Four leads, 4 and 5 mm thick, run to a robot's wrist through a hollow drive shaft that spins at up to 3,540 rpm, and this part keeps them from touching it. Measured backward from the rear face of a 10 mm web in the wrist casting, which has an 18.1 mm hole through it, the shaft's 20 mm bore leads to a plastic bush of 18.2 mm bore between 497 and 509 mm, and the spinning hub round it ends at 511 mm. The part turns slowly with the wrist, and once the leads are through, a split rubber grommet for a 16 mm hole is pressed into its rear end, with a 2 mm flange outside. The leads' plugs measure 13 mm across corners and pass one at a time. 1,500 of the part are used a year.

Only a thin tube fits between the plugs and the spinning shaft. At 18 mm outside and 16 mm inside it clears the shaft by 1 mm all round and lets the 13 mm plugs through. Stainless steel is made as drawn tube in such walls, doesn't rust where no one can repaint it, and sags only about 0.01 mm under its own weight over 500 mm.

The length is 520 mm. Eight millimetres are glued into the wrist's web, and the far end stands 1 mm beyond the hub, so the leads leave the tube clear of anything that spins.

The tube is sawn to length and faced. The rear end is coned to 17.2 mm over 2 mm, because it has to find the bush blind at the end of the long shaft. Both bore edges are chamfered to spare the leads' jackets, by 0.4 mm in front and 0.24 mm at the thinner rear end.

The part in CadQuery (millimetres):

```python
"""Cable sleeve. z runs forward along it; the rear face of the wrist's web is at z = 486, and distances backward from it run toward -z."""

import math
import cadquery as cq

SLEEVE_D, SLEEVE_BORE, SLEEVE_FROM, SLEEVE_TO = 18, 16, -26, 494
CONE_D, CONE_LENGTH = SLEEVE_D - 0.8, 2  # its coned end finds the bush
CHAMFER = 0.4
REAR_CHAMFER = 0.4 * (CONE_D - SLEEVE_BORE) / 2  # the wall is thinner at the coned end

outer, inner, cone = SLEEVE_D / 2, SLEEVE_BORE / 2, CONE_D / 2
slope = math.atan2(outer - cone, CONE_LENGTH)

# Outside and inside of the sleeve, with its square edges chamfered.
profile = [
    (inner + REAR_CHAMFER, SLEEVE_FROM),
    (cone - REAR_CHAMFER, SLEEVE_FROM),
    (cone + REAR_CHAMFER * math.sin(slope), SLEEVE_FROM + REAR_CHAMFER * math.cos(slope)),
    (outer, SLEEVE_FROM + CONE_LENGTH),
    (outer, SLEEVE_TO - CHAMFER),
    (outer - CHAMFER, SLEEVE_TO),
    (inner + CHAMFER, SLEEVE_TO),
    (inner, SLEEVE_TO - CHAMFER),
    (inner, SLEEVE_FROM + REAR_CHAMFER),
]

result = cq.Workplane("XZ").polyline(profile).close().revolve(360, (0, 0, 0), (0, 1, 0))
```
